An 8 mm steel shaft in a robot's lifting head turns at up to 400 rpm in two ball bearings, 8 x 19 x 6 mm. Their outer rings are kept apart by a sleeve 24 mm long with a 16 mm bore. The inner rings need the same distance held.

- Sits on the shaft, between the facing sides of the inner rings, 24 mm apart. The inner rings are 11.5 mm in outside diameter.
- Has to slip over the shaft by hand during assembly; the second bearing is then pressed on against it.
- Must turn with the shaft without touching outer rings, seals or the outer sleeve.
- The head is closed and receives no regular care, so no rust.
- 300 a year.

The length is settled by the outer sleeve: 24 mm, so that pressing on the second bearing does not load the balls sideways.

For the bore I take 8.1 mm. That slips over the 8 mm shaft by hand and still centres the sleeve well enough at 400 rpm. The outside is 10.5 mm, which leaves a wall of 1.2 mm to take the press force, and stays 0.5 mm inside the edge of the 11.5 mm inner rings. The sleeve thus bears on the inner rings only, and clears the outer sleeve by 2.75 mm all round.

Both outer edges have a small 0.2 mm chamfer, so no burr gets under a ring.

Stainless steel 303 cuts freely and needs no coating, which would add an uncertain thickness to the end faces. The piece is turned and drilled from bar, parted off, faced to length and tumbled.

CAD program (CadQuery, mm):

```python
"""Jackshaft inner spacer."""

import cadquery as cq

JACK_BEARINGS = (-34, -4)
JACK_BEARING_W = 6
JACK_SPACER_L = JACK_BEARINGS[1] - JACK_BEARINGS[0] - JACK_BEARING_W

outside = 10.5
bore = 8.1
length = JACK_SPACER_L

result = (
    cq.Workplane("XY")
    .circle(outside / 2)
    .extrude(length)
    .faces("<Z or >Z")
    .edges()
    .chamfer(0.2)
    .cut(cq.Workplane("XY").circle(bore / 2).extrude(length))
)
```
